Needed: 400,000 upright shafts a year, each joining a crown gear to a drone's propeller. Heights are in mm from the arm's axis.

- Two oiled bronze bushes, bore 1.5 and 3 across, fill -4.85 to -3.35 and 3.35 to 4.85.
- The crown gear, bore 1.43, is pressed on from above. Its foot must sit at -2.43 and its back runs against the upper bush. Leave 0.12 of end float.
- The propeller slides on from above. It has a 1.5 bore up to its seat at 8.6, then a 1.17 bore that grips, and its top is at 12.2.

The shaft turns at up to 16,200 rpm and lifts 0.4 N. A blocked propeller loads it with 7.5 mN m. Pushing a propeller on presses it down with some 35 N, which must not shift the gear. Expect damp and dust.

The push on the propeller needs a shoulder under the gear. A collar 2.6 mm across and 0.8 thick does that: the gear seats on its top, and its underside lands on the lower bush after the 0.12 mm of float.

Turning that collar from bar would cut away two thirds of the metal along the shaft. At 400,000 a year it is headed from wire instead. The collar takes about 2.5 mm of wire, 1.7 diameters, which upsets without buckling. The tip is extruded in the same machine. Stainless 304 stands the damp.

The body is ground to 1.46 mm where it runs, for 0.04 mm of play in the bushes. It is knurled where the gear and the propeller grip. At 8.6 mm it steps down to a 1.2 mm tip, which seats the propeller and lets gear and bush pass over the tip's knurl. A blocked propeller twists that tip with 16 x 7.5 / (π x 1.2³) = 22 MPa, which is low for this steel. The whole is 16.3 mm long.

The part in CadQuery (millimetres):

```python
"""Rotor shaft."""

import cadquery as cq

LEAD_IN = 0.3
SHAFT_D, SHAFT_TIP_D, SHAFT_L, SHAFT_STEP, SHAFT_CHAMFER = 1.46, 1.2, 16.3, 8.6, 0.15  # the tip's knurl passes through gear and bush
THRUST_D, THRUST_T = 2.6, 0.8  # the shaft's collar seats the crown gear, and bears on the lower bush when a propeller is pushed on
BUSH_L = 1.5
BUSH_AT = 3.35
END_FLOAT = 0.12  # the crown lies over the pinion, so thrust and tooth force both hold it against the upper bush, as drawn
SHAFT_FOOT, THRUST_AT = -BUSH_AT - BUSH_L, END_FLOAT - BUSH_AT


def shaft_profile():
    """(radius, height) from the foot up: lower journal, collar, gear seat and upper journal, the step on which the propeller seats, and the tip."""
    r, tip, collar, c = SHAFT_D / 2, SHAFT_TIP_D / 2, THRUST_D / 2, SHAFT_CHAMFER
    under, over, step = THRUST_AT - SHAFT_FOOT, THRUST_AT + THRUST_T - SHAFT_FOOT, SHAFT_STEP - SHAFT_FOOT
    return [(0, 0), (r - c, 0), (r, c), (r, under), (collar - c, under), (collar, under + c), (collar, over - c), (collar - c, over), (r, over),
            (r, step), (tip, step + LEAD_IN), (tip, SHAFT_L - c), (tip - c, SHAFT_L), (0, SHAFT_L)]


shaft = cq.Workplane("XZ").polyline(shaft_profile()).close().revolve(360, (0, 0, 0), (0, 1, 0))

result = shaft
```
